This wheel takes the drive from a small motor and passes it to a steel pinion on the same axis. Heights are from the pinion's lower end.
- Driver: brass, 9 teeth, module 0.3, 20° pressure angle, profile shift +0.45, 8.55 mm away, teeth from −0.6 to 1.4 mm.
- The driven pinion has 11 teeth of module 0.3 and 25°. Its lowest 1.0 mm is turned down to 3.6 mm across the tips, and the wheel is fixed there for good.
- Ratio 5.33:1.
- It carries 0.05 N·m at stall and turns at up to 4,440 rpm, in grease.
- Another wheel turns above it, from 1.4 mm up. A fixed floor lies 0.35 mm below, and on it, round the axis, a brass bush's flange, 5 mm across, comes to 0.05 mm below.
- The mesh needs play for grease and for errors of centre distance.
- 50,000 a year.

A ratio of 5.33 to nine teeth makes 48. Their shift of −0.45 balances the driver's, so the centre distance stays 8.55 mm and the tips come to 14.73 mm.

The tooth force is about 7 N, low enough for aluminium. 7075-T6, hard anodised against wear, cuts faster than steel and keeps the wheel's inertia low at 4,440 rpm. The wheel is a plain disc, 1.0 mm thick. That matches the turned-down length of the pinion and leaves 0.4 mm to the wheel above.

A round press fit only 1 mm long would be a weak drive. The hole is broached to the pinion's 11 teeth instead, 0.03 mm tight across their tips, so the teeth themselves carry the torque. The hole is plugged during anodising: a 25 µm coat in it would grow inward and make the fit about 0.055 mm tight.

The wheel's teeth are hobbed 0.08 mm thin. The anodising grows back part of that, and the rest is the play.

The model, in build123d:

```python
"""First wheel."""

from math import acos, cos, degrees, pi, radians, sin, tan
from typing import NamedTuple
from build123d import *

class Teeth(NamedTuple):
    """Involute spur teeth; thinning is this gear's share of the backlash."""

    module: float
    count: int
    shift: float
    thinning: float
    pressure: float = 20

    @property
    def pitch_d(self):
        return self.module * self.count

    @property
    def tip_d(self):
        return round(self.module * (self.count + 2 + 2 * self.shift), 3)

    @property
    def root_d(self):
        return self.module * (self.count - 2.5 + 2 * self.shift)

    @property
    def stub_d(self):
        """A pinion's teeth are turned down to this where they key into its wheel."""
        return self.pitch_d + self.module

    @property
    def pilot_d(self):
        """The hole that is broached to take that stub."""
        return self.pitch_d - self.module

    def flank(self, inner_d, outer_d, points):
        """Points up one flank of the tooth that stands on +x; radial below the base circle."""
        alpha = radians(self.pressure)
        base_d = self.pitch_d * cos(alpha)
        half = (self.module * (pi / 2 + 2 * self.shift * tan(alpha)) - self.thinning) / self.pitch_d + tan(alpha) - alpha
        start = max(inner_d, base_d)
        found = []
        for d in [inner_d] * (inner_d < base_d) + [start + (outer_d - start) * k / (points - 1) for k in range(points)]:
            roll = acos(min(base_d / d, 1))
            angle = half - tan(roll) + roll
            found.append((d / 2 * cos(angle), -d / 2 * sin(angle)))
        return found


WHEEL_1 = Teeth(0.3, 48, -0.45, 0.08)
PINION_1 = Teeth(0.3, 11, 0.35, 0, 25)
PRESS = 0.03
WHEEL_1_FACE = 1


def toothed(teeth):
    """A gear's outline, with a tooth on +x and the hob's fillets at its roots."""
    m = teeth.module
    up = teeth.flank(teeth.root_d + m, teeth.tip_d, 3)[-3:]
    foot = Vector(up[0]).normalized().rotate(Axis.Z, -degrees(0.7 * m / teeth.root_d)) * (teeth.root_d / 2 - m / 100)
    with BuildSketch() as tooth:
        with BuildLine():
            Line((teeth.root_d / 2 - m, 0), foot)
            RadiusArc(foot, up[0], 0.6 * m)
            ThreePointArc(*up)
            mirror(about=Plane.XZ)
            ThreePointArc(up[-1], (teeth.tip_d / 2, 0), (up[-1][0], -up[-1][1]))
        make_face()
    with BuildSketch() as outline:
        Circle(teeth.root_d / 2)
        with PolarLocations(0, teeth.count):
            add(tooth.sketch)
    return outline.sketch


def round_about(tooth, count):
    """One tooth's corners, repeated round the axis."""
    return [tuple(Vector(corner).rotate(Axis.Z, 360 * k / count))[:2] for k in range(count) for corner in tooth]


def socket(pinion):
    """Corners of the broached hole that grips the lands of a pinion's stub teeth."""
    d = pinion.stub_d - PRESS
    up = pinion._replace(thinning=0).flank(pinion.pilot_d, d, 4)
    return round_about([*up, (d / 2, 0), *[(x, -y) for x, y in reversed(up)]], pinion.count)


teeth = WHEEL_1
face = WHEEL_1_FACE
pinion = PINION_1

with BuildPart() as wheel:
    with BuildSketch():
        add(toothed(teeth))
        Polygon(*socket(pinion), align=None, mode=Mode.SUBTRACT)
    extrude(amount=face)

result = wheel.part
```
